In a toy's gearbox, one double gear links a 16-tooth pinion to the 34-tooth output gear. Both are nylon, module 0.5, and each lies 12 mm from your gear's axle.

Along the axle, with zero on the motor's centre line, the output gear fills −1.5 to 2.9 mm and the pinion 1.5 to 5.3. The housing's bosses leave you −1.7 to 5.5. A worm 6 mm in diameter lies across the axle's direction, centred on zero. Its end comes within 7.5 mm of your axis, so anything larger than that has to pass beside it. The output gear's hub, 6.2 mm in diameter, runs the full width.

The axle is a fixed 2.0 mm steel pin. Speed is up to 225 rpm, greased. When a child forces a leg, the output gear's teeth push with 22 N. Yearly need: 100,000.

At 12 mm centres the mates leave 14 teeth toward the output gear and 32 toward the pinion. What remains open is where one ring ends and the other begins.

The 32-tooth wheel has a tip radius of 8.5 mm, so it would hit the worm, which reaches 3.0 mm from zero. It therefore starts at 3.3 and runs to 5.3. It clears the output gear's hub by 12 − 8.5 − 3.1 = 0.4 mm.

Everything below 3.3 goes to the 14-tooth pinion, 4.8 mm wide, because it carries the hardest load. Over the 4.4 mm that mesh, 22 N gives 22 / (4.4 × 0.5 × 0.28) = 36 MPa at the tooth root.

Acetal takes that with a margin, at about 60 MPa, and runs well on the two nylon mates. The gear is injection moulded in one piece. Its 2.15 mm bore turns on the pin, with a small lead-in at both ends.

CAD program (build123d, mm):

```python
"""Middle gear."""

import math
from build123d import *

DRAFT = 1
FINE_DRAFT = 0.6  # on journals and cores
LEAD_IN = 0.3
LAND = 2.9  # the length of a bore that has no draft
MODULE, BACKLASH, FACE = 0.5, 0.1, 3
MIDDLE_TEETH = 32
MIDDLE_PINION = 14
GEAR_BACK, GEAR_STEP, GEAR_FRONT = -FACE / 2, 3.3, 5.3  # faces of the gear's two rings, along z, from the motor's centre line
AXLE_D = 2


def slope(height, degrees=DRAFT):
    return height * math.tan(math.radians(degrees))


def polar(radius, degrees):
    return (radius * math.cos(math.radians(degrees)), radius * math.sin(math.radians(degrees)))


def bore(d, mouth, floor, land=LAND):
    """The room of a round hole: a lead-in, then draft if it is deep, and a straight land at the floor."""
    way, drafted = math.copysign(1, floor - mouth), abs(floor - mouth) - LEAD_IN - land
    wide = d / 2 + slope(max(drafted, 0), FINE_DRAFT)
    step = [(d / 2, floor - way * land)] if drafted > 0.01 else []
    with BuildPart() as part:
        with BuildSketch(Plane.XZ):
            with BuildLine():
                Polyline((0, mouth), (wide + LEAD_IN, mouth), (wide, mouth + way * LEAD_IN), *step, (d / 2, floor), (0, floor), close=True)
            make_face()
        revolve(axis=Axis.Z)
    return part.part


def gear_outline(module, teeth, backlash):
    """Involute teeth of 20 degrees with round roots, one tooth on +x."""
    pressure, pitch = math.radians(20), module * teeth / 2
    base, root, tip = pitch * math.cos(pressure), pitch - 1.25 * module, pitch + module

    def half(r):
        roll = math.acos(min(base / r, 1))
        return math.degrees((math.pi * module - backlash) / (4 * pitch) + math.tan(pressure) - pressure - math.tan(roll) + roll)

    flank = (base, (base + 2 * pitch + tip) / 4, tip)
    with BuildSketch() as outline:
        with BuildLine():
            for at in (k * 360 / teeth for k in range(teeth)):
                rising, falling = ([polar(r, at + way * half(r)) for r in flank] for way in (-1, 1))
                ThreePointArc(*rising)
                Line(rising[-1], falling[-1])
                ThreePointArc(*falling)
                ThreePointArc(falling[0], polar(root, at + 180 / teeth), polar(base, at + 360 / teeth - half(base)))
        make_face()
    return outline.sketch


first = (MIDDLE_PINION, BACKLASH)
second = (MIDDLE_TEETH, BACKLASH)
step = GEAR_STEP

with BuildPart() as gear:
    extrude(Pos(Z=GEAR_BACK) * gear_outline(MODULE, *first), amount=step - GEAR_BACK, dir=(0, 0, 1))
    extrude(Pos(Z=step) * gear_outline(MODULE, *second), amount=GEAR_FRONT - step, dir=(0, 0, 1))
    add(bore(AXLE_D + 0.15, GEAR_BACK, FACE / 2), mode=Mode.SUBTRACT)
    add(bore(AXLE_D + 0.15, GEAR_FRONT, FACE / 2), mode=Mode.SUBTRACT)

result = gear.part
```
